The outer housing of a steering joint takes 800 N·m from six 18 mm balls (7.5 kN each) to a wheel hub while a 22 mm shaft leans up to 46° in its mouth; 20,000 a year. From the joint's centre toward the hub, it meets the wheel bearing's face at 38 mm, a JIS D 2001 30 × 28 × 1 hub spline, the seat of a 3 mm washer at 83 mm, and a thin M18 × 1.5 castle nut (DIN 979) with six slots and a 4 mm split pin at 99 mm. Inside are a cage with a 62.94 mm sphere and a race whose tracks are arcs about a point 3.2 mm toward the hub, with the balls on a 55.4 mm circle; a boot of 85 mm bore, with a 2 × 0.8 mm bead, sits 3 mm toward the mouth.

One C45 forging makes housing and stem. Induction hardens the tracks, sphere, spline and neck and leaves the thread soft.

The bell's tracks mirror the race's: arcs about a point 3.2 mm toward the mouth. Each pair then forms a wedge that keeps its ball against the cage. Their pointed-arch section bears 40° from the ridge. At the thinnest place, under the boot's groove, 4.7 mm of wall remain.

The mouth is chamfered to the line of the leaning shaft, which touches it at 46°. Behind the sphere a pocket and a small sump let the cutter and the grinding wheel run out.

The hub teeth end 4.5 mm before the shoulder, in a 27.4 mm neck with a 3 mm fillet: 16 × 800,000/(π × 27.4³) = 198 MPa. Soft C45 yields in shear at about 305/√3 = 176 MPa, so the hardening must run through the neck and its fillet, at least 2 mm deep; the core beneath then sees 198 × 11.7/13.7 = 169 MPa. Two crossed pin holes meet the six slots every 30° of nut turn, so the nut needs little extra turning to line up.

The part in CadQuery (millimetres):

```python
"""Bell. The joint's centre is the origin; +Z points out of the mouth, so the hub lies toward -Z."""

from math import acos, cos, hypot, pi, radians, sin, sqrt, tan
import cadquery as cq

STEER = 46
BALLS, BALL_R = 6, 9
TRACK_PLAY = 0.015
MODULE, FLANK, SHIFT = 1, 20, 0.8
HUB_TEETH = 28
CENTRE_HOLE = 3  # depth, in the stem's end
FIXED_PITCH_R, TRACK_OFFSET = 27.7, 3.2
FIXED_ARCH = (1.04 * BALL_R, 40)  # flanks of the pointed arch, and how far from its ridge a ball touches them, in degrees
TRACK_ARC = hypot(FIXED_PITCH_R, TRACK_OFFSET)
TRACK_SPAN = (-40, 60)  # degrees about the track's centre
SPHERE_R = 31.5
MOUTH_R = 30
POCKET_R, POCKET_Z = 20, -31.5  # room for the tracks to run out, and for the cage to swing in
SUMP_R, SUMP_Z = 8, -34  # run-out of the wheel that grinds the tracks
BELL_R, BELL_MOUTH, BELL_CONE = 42.5, 16, -16
SHOULDER_R, SHOULDER_LAND, SHOULDER_Z = 27, -36, -38
HUB_SPLINE_Z = (-79.5, -42.5)
NECK_R, NECK_FILLET = 13.7, 3  # the teeth run out into a neck
THREAD_D = 18
BELL_TIP = -105.5
PIN_HOLE_D, PIN_HOLE_Z, PIN_HOLE_ANGLES = 4, -99, (45, 135)  # for a 4 mm split pin, ISO 1234
BAR_R = 11
BELL_BAND_Z = 3
BEAD_W, BEAD_H = 2, 0.8


def tip_r(teeth):
    return MODULE * (teeth / 2 + SHIFT + 0.1)


def root_r(teeth):
    return MODULE * (teeth / 2 + SHIFT - 1)


def polar(r, angle):
    return r * cos(angle), r * sin(angle)


def at_radius(sphere_r, r, side):
    return r, side * sqrt(sphere_r**2 - r**2)


def bead(r, z):
    """The groove of a boot seat, and the bead that lies in it."""
    floor, rim = BEAD_W / 2, BEAD_W / 2 + 1.5 * BEAD_H
    return [(r, z - rim), (r - BEAD_H, z - floor), (r - BEAD_H, z + floor), (r, z + rim)]


def draw(workplane, contour):
    """A closed contour; a point's third number is the radius of the arc that leads to it."""
    workplane = workplane.moveTo(*contour[0])
    for x, y, *arc in contour[1:]:
        workplane = workplane.radiusArc((x, y), -arc[0]) if arc else workplane.lineTo(x, y)
    return workplane.close()


def around(body, count):
    """Copies of a body, evenly spaced about the Z axis."""
    return cq.Workplane("XY").polarArray(0, 0, 360, count).eachpoint(lambda place: body.val().moved(place))


def spline_gap(teeth, z0, z1):
    """The gap on +X between two involute teeth."""
    inner_r, outer_r = root_r(teeth), tip_r(teeth) + 0.7
    pitch_r = MODULE * teeth / 2
    base_r = pitch_r * cos(radians(FLANK))
    curve = sqrt(((inner_r + outer_r) / 2) ** 2 - base_r**2)
    thickness = MODULE * (pi / 2 + 2 * SHIFT * tan(radians(FLANK)))
    involute = lambda r: tan(acos(base_r / r)) - acos(base_r / r)
    half = lambda r: pi / teeth - thickness / (2 * pitch_r) - involute(pitch_r) + involute(r)
    contour = [polar(outer_r, -half(outer_r)), (*polar(inner_r, -half(inner_r)), curve),
               (*polar(inner_r, half(inner_r)), inner_r), (*polar(outer_r, half(outer_r)), curve)]
    return draw(cq.Workplane("XY", origin=(0, 0, z0)), contour).extrude(z1 - z0)


def centred_end(z, way):
    """An end face with its centre hole, from the axis outward."""
    return [(0, z + way * CENTRE_HOLE), (CENTRE_HOLE * tan(radians(30)), z)]


HUB_R = tip_r(HUB_TEETH)
THREAD_R = THREAD_D / 2


def flank_centre(flank_r, contact):
    return polar(flank_r - BALL_R - TRACK_PLAY, radians(contact))


def curved_track():
    """A track of the fixed joint, with the section of a pointed arch round a ball."""
    flank_r = FIXED_ARCH[0]
    back, side = flank_centre(*FIXED_ARCH)
    middle, ridge = TRACK_ARC - back, sqrt(flank_r**2 - side**2)
    return (
        cq.Workplane("XY", origin=(0, 0, TRACK_OFFSET))
        .moveTo(middle + ridge, 0)
        .threePointArc((middle, flank_r - side), (middle - ridge, 0))
        .threePointArc((middle, side - flank_r), (middle + ridge, 0))
        .close()
        .revolve(TRACK_SPAN[1] - TRACK_SPAN[0], (0, 0, 0), (0, 1, 0))
        .rotate((0, 0, TRACK_OFFSET), (0, 1, TRACK_OFFSET), TRACK_SPAN[0])
    )


def bar_at_full_steer(z):
    return (z * sin(radians(STEER)) + BAR_R) / cos(radians(STEER)), z


SUMP = [(SUMP_R + 6, POCKET_Z), (SUMP_R, SUMP_Z), (0, SUMP_Z)]

# From the mouth, whose chamfer stops the bar, to the floor.
BELL_CAVITY = [bar_at_full_steer(BELL_MOUTH), (MOUTH_R, (MOUTH_R * cos(radians(STEER)) - BAR_R) / sin(radians(STEER))), at_radius(SPHERE_R, MOUTH_R, 1),
               (*at_radius(SPHERE_R, POCKET_R, -1), -SPHERE_R), (POCKET_R - 0.4, POCKET_Z + 3), (POCKET_R - 3.4, POCKET_Z, -3), *SUMP]
BELL_STEM = [(THREAD_R - 1.5, BELL_TIP), (THREAD_R, BELL_TIP + 1.5), (THREAD_R, HUB_SPLINE_Z[0] - 1), (THREAD_R + 1, HUB_SPLINE_Z[0], -1),
             (HUB_R - 1, HUB_SPLINE_Z[0]), (HUB_R, HUB_SPLINE_Z[0] + 1), (HUB_R, HUB_SPLINE_Z[1] - 2.5), (NECK_R, HUB_SPLINE_Z[1]),
             (NECK_R, SHOULDER_Z - NECK_FILLET), (NECK_R + NECK_FILLET, SHOULDER_Z, -NECK_FILLET), (SHOULDER_R - 0.5, SHOULDER_Z), (SHOULDER_R, SHOULDER_Z + 0.5), (SHOULDER_R, SHOULDER_LAND),
             (BELL_R - 2, BELL_CONE - 3), (BELL_R, BELL_CONE + 3, 10)]
BELL_RIM = [*bead(BELL_R, BELL_BAND_Z), (BELL_R, BELL_MOUTH - 2), (BELL_R - 2, BELL_MOUTH, 2)]

bell = draw(cq.Workplane("XZ"), [*centred_end(BELL_TIP, 1), *BELL_STEM, *BELL_RIM, *BELL_CAVITY]).revolve(360, (0, 0, 0), (0, 1, 0))
bell = bell.cut(around(curved_track(), BALLS))
for angle in PIN_HOLE_ANGLES:
    across = cq.Plane(origin=(0, 0, PIN_HOLE_Z), xDir=(0, 0, -1), normal=(*polar(1, radians(angle)), 0))
    bell = bell.cut(cq.Workplane(across).cylinder(2 * THREAD_D, PIN_HOLE_D / 2))
bell = bell.cut(around(spline_gap(HUB_TEETH, *HUB_SPLINE_Z), HUB_TEETH))

result = bell
```
